Design the plate that carries the tilt servo of a toy car's camera. It stands on a 3 mm base plate. The datum is the middle of its foot, on the base's top face; x runs aft and z up.

The base offers two slots, 9.9 × 3.3, at x ±10, and a 3.2 hole at x = 0 for an M3 × 10 screw from below. The servo's output axis must lie at x = −3.5, z = 35.2, square to the plate. Its case is 22.8 × 12.2 and stands upright, with its top end 6.1 above the axis. The output end of the case passes through the plate, and the ears rest on the outer face. Their M2 holes are 28 apart, centred on the case.

Stall torque is 0.18 N m. Use is indoors, assembly is by a child without glue, and we need 8,000 a year.

The servo's torque acts in the plane of the plate, where even thin sheet is stiff: 180 N mm over ear screws 28 mm apart is 6.4 N each. So I laser-cut it from 3 mm acrylic, 35.5 wide and 55.5 high.

Two 9.6 mm tabs, 3 mm deep, locate the foot in the base. Between them a T-slot holds an M3 nut in a 5.8 × 2.7 mm window, so the screw from below clamps the joint without a bent flange or glue. The slot is 7.6 mm deep; the screw reaches 7 mm into it.

The case's middle lies 5.3 mm below the output, which puts the servo window at z = 29.9. It is 13.6 × 23.2 mm, with 2.2 mm ear holes 14 mm above and below its centre. The servo's own hole pitch leaves only 1.3 mm between window and hole. That is the weak spot, and the M2 nuts must be tightened gently.

The part in build123d (millimetres):

```python
"""Servo upright."""

from build123d import *

SIDES = (-1, 1)
SHEET = 3
TAB_W = 9.6
M3_CLEAR, M2_CLEAR = 3.2, 2.2
CORNER_R = 2
T_DEPTH, T_NUT_AT, T_NUT_W, T_NUT_H = 7.6, 2.5, 5.8, 2.7  # T-slot for an ISO 4032 M3 nut
BRACKET_D = 35.5
UPRIGHT_H = 55.5
UPRIGHT_TAB_X = 10
TILT_AHEAD, TILT_UP = 3.5, 35.2  # tilt axis from the middle of the upright's foot
SERVO_WINDOW = (13.6, 23.2)
SERVO_L = 22.8
SERVO_AX = 6.1
SERVO_MID = SERVO_AX - SERVO_L / 2
EAR_PITCH = 28


def holes(places, d):
    with Locations(*places):
        Circle(d / 2, mode=Mode.SUBTRACT)


def windows(places, w, h, r=0.0):
    with Locations(*places):
        RectangleRounded(w, h, r, mode=Mode.SUBTRACT) if r else Rectangle(w, h, mode=Mode.SUBTRACT)


def tabs(places):
    with Locations(*places):
        Rectangle(TAB_W, 2 * SHEET)


def t_slot():
    """Takes a screw along +y from the edge y = 0, and its nut."""
    windows([(0, 0)], M3_CLEAR, 2 * T_DEPTH)
    windows([(0, T_NUT_AT + T_NUT_H / 2)], T_NUT_W, T_NUT_H)


def tabbed_plate(w, h, tab_x):
    """Stands on y = 0, with two tabs and a T-slot in that edge."""
    with BuildSketch() as plate:
        Rectangle(w, h, align=(Align.CENTER, Align.MIN))
        fillet(plate.vertices().group_by(Axis.Y)[-1], CORNER_R)
        tabs([(side * tab_x, 0) for side in SIDES])
        t_slot()
    return plate.sketch


middle = TILT_UP + SERVO_MID
with BuildPart() as upright:
    with BuildSketch():
        add(tabbed_plate(BRACKET_D, UPRIGHT_H, UPRIGHT_TAB_X))
        windows([(-TILT_AHEAD, middle)], *SERVO_WINDOW)
        holes([(-TILT_AHEAD, middle + side * EAR_PITCH / 2) for side in SIDES], M2_CLEAR)
    extrude(amount=SHEET)

result = upright.part
```
